A 395 kg steel counterweight runs up and down inside a rectangular steel column at 1 m/min. It needs sliding pads to keep it off the walls: four round its top and four round its bottom, 600 mm apart. That makes 480 a year.

The gap between weight and wall is 15.5 mm a side. Leave 1.5 mm of running play and room for about 4 mm of shims, as the welded column varies. Each pad's place on the weight is flat, at least 120 mm wide and 200 mm high, with two M6 threads 44 mm apart, one above the other.

The chains pull 71 mm off the weight's centre of mass, so the weight always tilts. Nobody can grease the pads once the column is closed.

The tilt sets the load: 395 kg × 9.81 × 71 mm = 275 N m, held by pads 600 mm apart, is about 460 N on one pad. Acetal slides dry on steel and can be sawn from strip, so it needs neither grease nor a mould.

The gap leaves 15.5 − 4 − 1.5 = 10 mm for the pad. At 80 mm high and 60 mm wide it presses with only 0.1 MPa once it lies flat on the wall. A new pad doesn't: the play lets the weight tilt by 3 mm over 680 mm, which sets the pad on its upper or lower edge at up to about 4 MPa. Acetal bears that. As the edge wears the weight tilts further, until the pads' inner edges, 520 mm apart, touch the walls too. By then the outer edge has lost only 80 × 3 / 520 = 0.46 mm and the pad lies flat, so wear should be slow.

Two M6 countersunk screws hold it. Their seats are cut deep enough to leave the heads 1.5 mm under the sliding face, so that much can wear away before steel touches the wall. Both holes lie on the centre line, so the pad fits either way up.

The model, in build123d:

```python
"""Guide pad, drawn lying on its back: X points up the weight, and the sliding face is on top, at z = 10."""

from collections import namedtuple
from functools import cache
from build123d import *

UP = (0, 0, 1)
DOWN = (0, 0, -1)
CUT = Mode.SUBTRACT
STANDING = (Align.CENTER, Align.CENTER, Align.MIN)
PITCH = {4: 0.7, 5: 0.8, 6: 1, 8: 1.25, 10: 1.5, 12: 1.75, 16: 2, 20: 1.5, 22: 1, 30: 2}
CLEAR = {4: 4.5, 5: 5.5, 6: 6.6, 8: 9, 10: 11, 12: 13.5, 16: 17.5}
SUNK_HEAD = 2.24  # ISO 10642, in thread diameters
Holes = namedtuple("Holes", "kind d depth along points sink", defaults=[0])


def grid(xs, ys, *z):
    return [(x, y, *z) for x in xs for y in ys]


def pair(half, middle=0):
    return middle - half, middle + half


GUIDE_PAD = (80, 60, 10)
GUIDE_PAD_SCREWS = pair(22)


def frame(origin=(0, 0, 0), z=UP, x=None):
    return Plane(origin, x_dir=x, z_dir=z).location


def rods(d, length, along, *starts, mode=Mode.ADD):
    with Locations(*[frame(start, along) for start in starts or [(0, 0, 0)]]):
        Cylinder(d / 2, length, align=STANDING, mode=mode)


def drill(*rows):
    for row in rows:
        rods(row.d, row.depth, row.along, *row.points, mode=CUT)
        with Locations(*[frame(point, row.along) for point in row.points]):
            if row.sink:
                Cone(row.sink / 2, 0, row.sink / 2, align=STANDING, mode=CUT)
            if row.kind == "blind":
                core, deep = (row.d - PITCH[row.d]) / 2, row.depth + 3 * PITCH[row.d]
                Cylinder(core, deep, align=STANDING, mode=CUT)
                with Locations((0, 0, deep)):
                    Cone(core, 0, 0.6 * core, align=STANDING, mode=CUT)


def through(kind, d, thickness, points, sink=0):
    """Holes down through a plate that lies on z = 0."""
    return Holes(kind, d, thickness, DOWN, [(x, y, thickness) for x, y, *_ in points], sink)


def flat_bar(size, *rows):
    with BuildPart() as bar:
        Box(*size, align=STANDING)
        drill(*rows)
    return bar.part


PAD_SCREW_SUNK = 1.5  # the heads lie this far under the sliding face
GUIDE_PAD_HOLES = [through("plain", CLEAR[6], GUIDE_PAD[2], grid(GUIDE_PAD_SCREWS, [0]), 6 * SUNK_HEAD + 2 * PAD_SCREW_SUNK)]


@cache
def make_guide_pad():
    return flat_bar(GUIDE_PAD, *GUIDE_PAD_HOLES)


result = make_guide_pad()
```
